Side cover for a cart's battery compartment, taken off to change batteries. It must keep spray out yet carry two air vents. Needed: 150 a year.

Datum: the opening's centre, across and up.
- The opening is 408 mm across and 476 mm high.
- M5 threaded spacers stand in the wall at (±220, ±255), (±220, ±85) and (0, ±255). They hold the cover 3.5 mm off the wall, and their threads are open right through into the compartment.
- A foam gasket, 8 mm wide and 4.8 mm thick when free, surrounds the opening.
- The wall is flat for 231 mm to each side and 277 mm up and down.
- Two bought snap-in vents need cut-outs of 92 × 92 mm on the centreline, one at 150 mm below and one at 170 mm above the datum, to let air rise through.
- Daily spray and fertiliser.

The spacers set the gasket's squeeze, from 4.8 to 3.5 mm or 27%, however hard the screws are turned. The cover then only has to stay flat between the screws, and a plain 1.5 mm sheet of DC01 is enough. It is laser-cut and powder-coated, without a fold.

It overlaps the opening by 25 mm all round, which makes it 458 × 526 mm. That covers the 8 mm gasket and puts the screws outside it. The gasket therefore can't stop water that creeps along a screw through its open spacer into the compartment. The screws go in with medium threadlocker, which fills the threads, and get fresh threadlocker each time the cover is refitted. The edge is 9 mm beyond the side screws, and still on the flat part of the wall.

Ten 5.5 mm holes match the spacers; none is more than 220 mm from the next, which keeps the foam pressed between them. Two square cut-outs of 92 mm take the vents, low and high. The outer corners have an 8 mm radius, since people handle the loose cover.

The model, in CadQuery:

```python
"""Hatch."""

import cadquery as cq

SKIN = 1.5
CLEAR = {3: 3.4, 4: 4.5, 5: 5.5, 6: 6.6, 8: 9, 10: 11, 14: 15.5}  # clearance holes
HATCH_Y, HATCH_Z, HATCH_LAP = (820, 1228), (432, 908), 25  # the opening
HATCH_SCREWS = [(y, z) for y in (804, 1024, 1244) for z in (415, 585, 755, 925) if y != 1024 or z in (415, 925)]
VENT_HOLE = 92
VENT_ZS = (520, 840)


def rel(points, origin):
    """Points of the cart's layout, measured from a piece's own origin."""
    return [tuple(a - b for a, b in zip(p, origin)) for p in points]


HATCH_MID, HATCH_OPENING = (sum(HATCH_Y) / 2, sum(HATCH_Z) / 2), (HATCH_Y[1] - HATCH_Y[0], HATCH_Z[1] - HATCH_Z[0])

hatch = (
    cq.Workplane("XY")
    .box(*[size + 2 * HATCH_LAP for size in HATCH_OPENING], SKIN, centered=(True, True, False))
    .edges("|Z")
    .fillet(8)
    .faces(">Z")
    .workplane(origin=(0, 0, 0))
    .pushPoints(rel(HATCH_SCREWS, HATCH_MID))
    .hole(CLEAR[5])
    .pushPoints([(0, z - HATCH_MID[1]) for z in VENT_ZS])
    .rect(VENT_HOLE, VENT_HOLE)
    .cutThruAll()
)

result = hatch
```
